Two ball bearings share a wheel shaft, and something must keep their inner rings apart. The facing sides of the rings are 71 mm from each other. The shaft between them is 30.01 mm at both ends and 29.8 in the middle. The inner rings' shoulders measure 44.6 mm on one bearing and 40.3 on the other; beyond that come the seals, which stand still and must not be touched. A collar and a circlip on the shaft close the stack from outside. Scrubbing of the wheel can push along the shaft with 1.3 kN. The part turns with the shaft and is never seen. We use 600 a year.

Only the length has to be right, so this is a piece of mild steel tube, sawn, bored and faced to 71 mm.

The outside is 38.1. That stays 1.1 mm inside the smaller ring's shoulder, so it can't rub a seal. The bore is 30.4, which slips over the 30.01 seats without forcing.

The tube's section is 414 mm², so 1.3 kN gives about 3 MPa, and harder steel would gain nothing. One end has its edges broken by 0.5 to help it over the shaft.

CAD program (CadQuery, mm):

```python
"""Wheel spacer."""

import cadquery as cq

BEARING_BORE = 30
BIG_BEARING_W = 19
SPACER_D = 38.1
WHEEL_BEARING_ZS = (7, 97)

WHEEL_BETWEEN = (WHEEL_BEARING_ZS[0] + BIG_BEARING_W, WHEEL_BEARING_ZS[1])


def spacer(start, end):
    return (
        cq.Workplane("XY")
        .circle(SPACER_D / 2)
        .circle(BEARING_BORE / 2 + 0.2)
        .extrude(end - start)
        .faces(">Z")
        .edges()
        .chamfer(0.5)
    )


result = spacer(*WHEEL_BETWEEN)
```
